Two belt-driven slides in a dosing machine are each tied to one run of a GT2 belt, pitch 2 mm, whose body is 0.63 mm thick with teeth 0.7 mm high. The belt's smooth back lies on a flat face of the slide, and this part holds it there from the toothed side. Two 3.4 mm holes, 12 mm apart along the belt, pass through that face for M3 screws, which reach up to 6 mm beyond it. The belt's near edge runs 2.5 mm from the line of the holes; one belt is 10 mm wide, the other 6. The pull is 67 N at most. The other run's teeth pass 12 mm from the face. With two in each machine, 400 are needed a year.

Friction on a smooth belt back would depend on how hard the fitter tightens, so I hold the teeth. Twelve grooves at 2 mm pitch share the pull: 67 / 12 = 5.6 N a tooth.

The part is a 6061 block, 24.5 × 15.5 × 6 mm. Six millimetres is the full reach of the screws, which thread straight into it, and it leaves 6 mm to the belt's other run. On the screws' side a land 5.3 mm wide rests on the slide's face. Beside it the block is cut back 0.48 mm, so a 0.63 mm belt is squeezed by 0.15 however hard the screws are turned. The land lies on both sides of the screws, which keeps the block from tipping.

The recess is open at its far edge, so one part takes both belt widths. A ball mill cuts the round-bottomed grooves straight across, and no special cutter is needed.

The model, in build123d:

```python
"""Belt clamp."""

from build123d import *

UP = (0, 0, 1)
RIGHT = (1, 0, 0)
BACK = (0, 1, 0)
ORIGIN = (0, 0, 0)
CUT = Mode.SUBTRACT


def pair(middle, pitch):
    return middle - pitch / 2, middle + pitch / 2


def row(middle, pitch, count):
    return [middle + (k - (count - 1) / 2) * pitch for k in range(count)]


def grid(xs, ys, zs):
    """All points of a pattern; each coordinate is one value or several."""
    xs, ys, zs = [v if isinstance(v, (list, tuple)) else [v] for v in (xs, ys, zs)]
    return [(x, y, z) for x in xs for y in ys for z in zs]


EDGE = 0.5  # added to the length, so that the ridges at both ends are as wide as those between the grooves
TOOTH_PITCH = 2
BELT_BACK = 0.38
BELT_LAND = 0.25
CLAMP_L, CLAMP_T, CLAMP_PITCH = 24, 6, 12
CLAMP_HEEL, CLAMP_TOE, BELT_ASIDE = 3, 12.5, 2.5  # from the clamp's screws to its edges and to the belt
CLAMP_STEP, CLAMP_GROOVES, GROOVE_D = 0.2 - BELT_ASIDE, row(0, TOOTH_PITCH, 12), 1.5
CLAMP_NIP = 0.15  # the belt's back is squeezed, and its teeth are wedged in the grooves, by this much
CLAMP_ROOM = BELT_BACK + BELT_LAND - CLAMP_NIP


def spot(point, way=UP, x=None):
    return Plane(origin=point, x_dir=x or (BACK if way[0] else RIGHT), z_dir=way).location


def spots(way, points, *frames, x=None):
    return [frame * spot(p, way, x) for frame in frames or [Pos()] for p in points]


def block(xs, ys, zs, mode=Mode.ADD):
    with Locations((min(xs), min(ys), min(zs))):
        Box(*[abs(b - a) for a, b in (xs, ys, zs)], align=Align.MIN, mode=mode)


def hole(d, depth, way=UP, points=(ORIGIN,), lead=0):
    with Locations(*spots(way, points)):
        Cylinder(d / 2, depth, align=(Align.CENTER, Align.CENTER, Align.MAX), mode=CUT)
        if lead:
            Cone(d / 2, d / 2 + lead, lead, align=(Align.CENTER, Align.CENTER, Align.MAX), mode=CUT)


with BuildPart() as clamp:
    block(pair(0, CLAMP_L + EDGE), (-CLAMP_TOE, CLAMP_HEEL), (-CLAMP_T, 0))
    block(pair(0, CLAMP_L + EDGE), (-CLAMP_TOE, CLAMP_STEP), (-CLAMP_ROOM, 0), CUT)
    with BuildSketch(Plane.XZ):  # twelve GT2 teeth
        with Locations(*[(x, 0) for x in CLAMP_GROOVES]):
            SlotCenterToCenter(2 * CLAMP_ROOM, GROOVE_D, rotation=90)
    extrude(amount=CLAMP_TOE, both=True, mode=CUT)
    hole(3, CLAMP_T, UP, grid(pair(0, CLAMP_PITCH), 0, 0))

result = clamp.part
```
